A corner upright carries the top of a bench-top gantry frame, which is welded together. Measured from the upright's foot, the lower edges of the two top rails lie 627 mm up. At the foot a 30 mm high base rail meets it 30 mm from the frame's corner, and a cross tie of the same height lies against its outer end face. The moving carriage and frame put up to 60 N on it vertically, and a stalled drive pushes its top sideways with 29 N. The room is a dry classroom, and 40 are needed a year.

The sideways push governs. The upright is held at both ends over a free height of 627 - 30 = 597 mm, so it bends with 29 x 597 / 2 = 8.7 N m. I take equal angle, 30 x 30 x 2, because its edge meets the base rail and its flat outer face the tie, without any notching. Its section modulus about a leg is about 470 mm³, which gives 18 MPa against 235 for mild steel. The top moves about 0.24 mm.

The leg width of 30 mm ends exactly where the base rail begins, so the two butt edge to edge. The part is one length of 627 mm with square saw cuts and no holes. It is painted after welding, when the joints are covered too.

The part in FreeCAD (millimetres):

```python
"""Post."""

import FreeCAD as App
import Part
from FreeCAD import Vector

LEG, WALL = 30, 2                        # steel angle and flat of the frame
HEIGHT = 660
PAD_HEIGHT = 3
POST_LENGTH = HEIGHT - LEG - PAD_HEIGHT


def angle_bar(start, end, size=(LEG, LEG, WALL)):
    """Angle along X, heel on the axis, legs toward +Y and +Z."""
    wide, high, wall = size
    points = [(0, 0), (wide, 0), (wide, wall), (wall, wall), (wall, high), (0, high), (0, 0)]
    profile = Part.Face(Part.makePolygon([Vector(start, y, z) for y, z in points]))
    return profile.extrude(Vector(end - start, 0, 0))


start = 0
end = POST_LENGTH
size = (LEG, LEG, WALL)

result = angle_bar(start, end, size)
Part.show(result)
```
